Grippers bolt to this flange at the end of a robot arm, and it houses their electronics. Datum: the centre of the tool face, z into the arm. The face follows ISO 9409-1-50-4-M6: four M6 at 45° on a 50 mm circle, a Ø6 pin hole on it at +x, a Ø31.5 recess and a Ø63 spigot 6 high. Older grippers also use two M6 at y = ±31.5 and flats 53 apart. At z = 30 a turning lid closes it, with a Ø69.9 pilot 2.5 mm deep and six M2.5 screws on a 74 mm circle; the fixed wrist begins at z = 30.5. Inside stands a Ø48 board on three M2.5 screws at 20 mm radius, at 100, 180 and 260°. An M12 and an M8 socket with 6.5 mm of thread and an M10 button must be reachable from the side. Peak loads are 70 N m in tilt and 19 in twist. It may be 90 mm across; 400 a year.

The standard face and the lid's seat must be true to one axis, so I turn the flange from 6061-T6 in 84 mm diameter, then mill the hollow, and anodise it.

The sockets need a flat to bear on. It lies 36 mm from the axis on the pin hole's side, with 6.5 mm of wall behind it for their threads. The button sits at −66°, out of the way of both plugs.

The hollow's floor is at 7.5 mm, which leaves only 1.5 mm over the recess. The M6 threads are 10 mm deep and would break through, so bosses of 10 mm stand round them: up to 15 mm for the four in the face, and almost up to the lid for the two in the shoulder. The board is cut away round the four. The M6 mouths are countersunk to 6.8 mm, and the edges of face and shoulder are broken, as users handle them with every change of tool.

The model, in build123d:

```python
"""Tool flange."""

import math
from collections import namedtuple
from build123d import *

SEAM = 0.3
TOOL_D, TOOL_H, TOOL_BORE, TOOL_FLOOR = 84, 30, 70, 7.5
TOOL_SPIGOT, TOOL_SPIGOT_H, TOOL_FLATS, TOOL_RECESS, TOOL_PCD, TOOL_PIN = 63, 6, 53, 31.5, 50, 6
TOOL_FLAT, TOOL_FLAT_WALL, TOOL_LIP, TOOL_PORT_Z = 36, 6.5, 1.7, 17.5
TOOL_EDGE, TOOL_SINK = 0.5, 6.8  # broken edges of the body, and the mouths of the M6 threads
TOOL_IO_Y, TOOL_NETWORK_Y, BUTTON_ANGLE, BUTTON_SEAT = 8, -10, -66, 40.5
TOOL_BOSS_D = 10
TOOL_BOSS_TOP = 15
TOOL_CORNER = 3.2
LID_T = 2
LID_PCD = 74
LEAD_IN = 0.4
PITCH = {2: 0.4, 2.5: 0.45, 3: 0.5, 4: 0.7, 5: 0.8, 6: 1, 8: 0.5, 10: 0.75, 12: 1, 16: 1}  # fine from M8 on, for sockets
Holes = namedtuple("Holes", "places d depth tap through sink bore lead ream", defaults=(False, True, 0, None, 0, False))


def polar(r, angle, z=0):
    return Vector(r * math.cos(math.radians(angle)), r * math.sin(math.radians(angle)), z)


def facing(at, way, x=None):
    return Plane(at, x_dir=x, z_dir=way).location


def bolt_circle(pcd, count, z, way=1, start=0):
    return [facing(polar(pcd / 2, start + 360 * k / count, z), (0, 0, way)) for k in range(count)]


TOOL_POSTS = [polar(20, a) for a in (100, 180, 260)]


def half_section(*corners):
    """The sketch of a turned piece, from corners (diameter, z) or (diameter, z, chamfer)."""
    spots, points = [Vector(c[0] / 2, c[1]) for c in corners], []
    for k, (corner, spot) in enumerate(zip(corners, spots)):
        beside = (spots[k - 1], spots[(k + 1) % len(spots)])
        points += [spot + (other - spot).normalized() * corner[2] for other in beside] if len(corner) > 2 else [spot]
    with BuildSketch(Plane.XZ) as sketch:
        with BuildLine():
            Polyline(*points, close=True)
        make_face()
    return sketch.sketch


def drill(*sets):
    """Cuts sets of holes in the part that is being built. A blind thread has its pilot hole below it."""
    for holes in sets:
        mouth = [(holes.d, holes.lead)]
        if holes.sink:
            mouth = [(holes.sink + 1, 0.5), (holes.d, (holes.d - holes.sink) / 2)]
        if holes.bore:
            mouth = [holes.bore, (holes.bore[0], 0), (holes.d, 0)]
        foot = [(holes.d, -holes.depth)]
        if holes.tap and not holes.through:
            pitch = PITCH[holes.d]
            foot += [(holes.d - pitch, -holes.depth), (holes.d - pitch, -holes.depth - 2 * pitch)]
        cutter = Solid.revolve(half_section((0, mouth[0][1]), *mouth, *foot, (0, foot[-1][1])).face(), 360, Axis.Z)
        add([cutter.moved(place) for place in holes.places], mode=Mode.SUBTRACT)


TOOL_IO = facing((TOOL_FLAT, TOOL_IO_Y, TOOL_PORT_Z), (1, 0, 0), (0, 1, 0))
TOOL_NETWORK = facing((TOOL_FLAT, TOOL_NETWORK_Y, TOOL_PORT_Z), (1, 0, 0), (0, 1, 0))
BUTTON = facing(polar(BUTTON_SEAT, BUTTON_ANGLE, TOOL_PORT_Z), polar(1, BUTTON_ANGLE), polar(1, BUTTON_ANGLE + 90))
TOOL_HOLES = dict(
    face=Holes(bolt_circle(TOOL_PCD, 4, 0, -1, 45), 6, 10, tap=True, through=False, sink=TOOL_SINK),
    shoulder=Holes(bolt_circle(TOOL_SPIGOT, 2, TOOL_SPIGOT_H, -1, 90), 6, 10, tap=True, through=False, sink=TOOL_SINK),
    pin=Holes(bolt_circle(TOOL_PCD, 1, 0, -1), TOOL_PIN, 5, through=False, sink=TOOL_PIN + 2 * SEAM),
    lid=Holes(bolt_circle(LID_PCD, 6, TOOL_H, start=30), 2.5, 5, tap=True, through=False),
    posts=Holes([Pos(p + (0, 0, TOOL_FLOOR)) for p in TOOL_POSTS], 2.5, 4.5, tap=True, through=False),
    io=Holes([TOOL_IO], 12, TOOL_FLAT_WALL, tap=True),
    network=Holes([TOOL_NETWORK], 8, TOOL_FLAT_WALL, tap=True),
    button=Holes([BUTTON], 10, 6.5, tap=True, bore=(12.5, 2)))


def tool_room(floor=False):
    """The flange's hollow; near the floor the bosses of the four face threads stand in it too."""
    with BuildSketch() as sketch:
        Circle(TOOL_BORE / 2)
        with Locations((TOOL_FLAT - TOOL_FLAT_WALL, 0)):
            Rectangle(TOOL_D, TOOL_D, align=(Align.MIN, Align.CENTER), mode=Mode.SUBTRACT)
        with PolarLocations(TOOL_SPIGOT / 2 + 10, 2, 90):
            SlotCenterToCenter(20, TOOL_BOSS_D, mode=Mode.SUBTRACT)
        if floor:
            with PolarLocations(TOOL_PCD / 2 + 10, 4, 45):
                SlotCenterToCenter(20, TOOL_BOSS_D, mode=Mode.SUBTRACT)
        offset(amount=-TOOL_CORNER)
        offset(amount=TOOL_CORNER)
    return sketch.sketch


with BuildPart() as flange:
    revolve(half_section((0, TOOL_SPIGOT_H), (TOOL_RECESS, TOOL_SPIGOT_H), (TOOL_RECESS, 0, 1), (TOOL_SPIGOT, 0), (TOOL_SPIGOT, TOOL_SPIGOT_H),
                         (TOOL_D, TOOL_SPIGOT_H), (TOOL_D, TOOL_H, TOOL_EDGE), (TOOL_BORE, TOOL_H, LEAD_IN), (TOOL_BORE, TOOL_H - LID_T - 1), (0, TOOL_H - LID_T - 1)), Axis.Z)
    with BuildSketch():
        with PolarLocations(TOOL_FLATS / 2, 2, 90):
            Rectangle(10, TOOL_SPIGOT, align=(Align.MIN, Align.CENTER))
    extrude(amount=TOOL_SPIGOT_H, mode=Mode.SUBTRACT)
    with Locations((TOOL_FLAT, 0, 0)):
        Box(10, TOOL_D, TOOL_H - TOOL_LIP, align=(Align.MIN, Align.CENTER, Align.MIN), mode=Mode.SUBTRACT)
    for level, size in enumerate((LEAD_IN, TOOL_EDGE)):  # all round the tool face and the shoulder, flats included
        chamfer(flange.faces().filter_by(Plane.XY).group_by(Axis.Z)[level].sort_by(SortBy.AREA)[-1].outer_wire().edges(), size)
    extrude(Pos(0, 0, TOOL_BOSS_TOP) * tool_room(), TOOL_H - LID_T - 1 - TOOL_BOSS_TOP, mode=Mode.SUBTRACT)
    extrude(Pos(0, 0, TOOL_FLOOR) * tool_room(floor=True), TOOL_BOSS_TOP - TOOL_FLOOR, mode=Mode.SUBTRACT)
    drill(*TOOL_HOLES.values())

result = flange.part
```
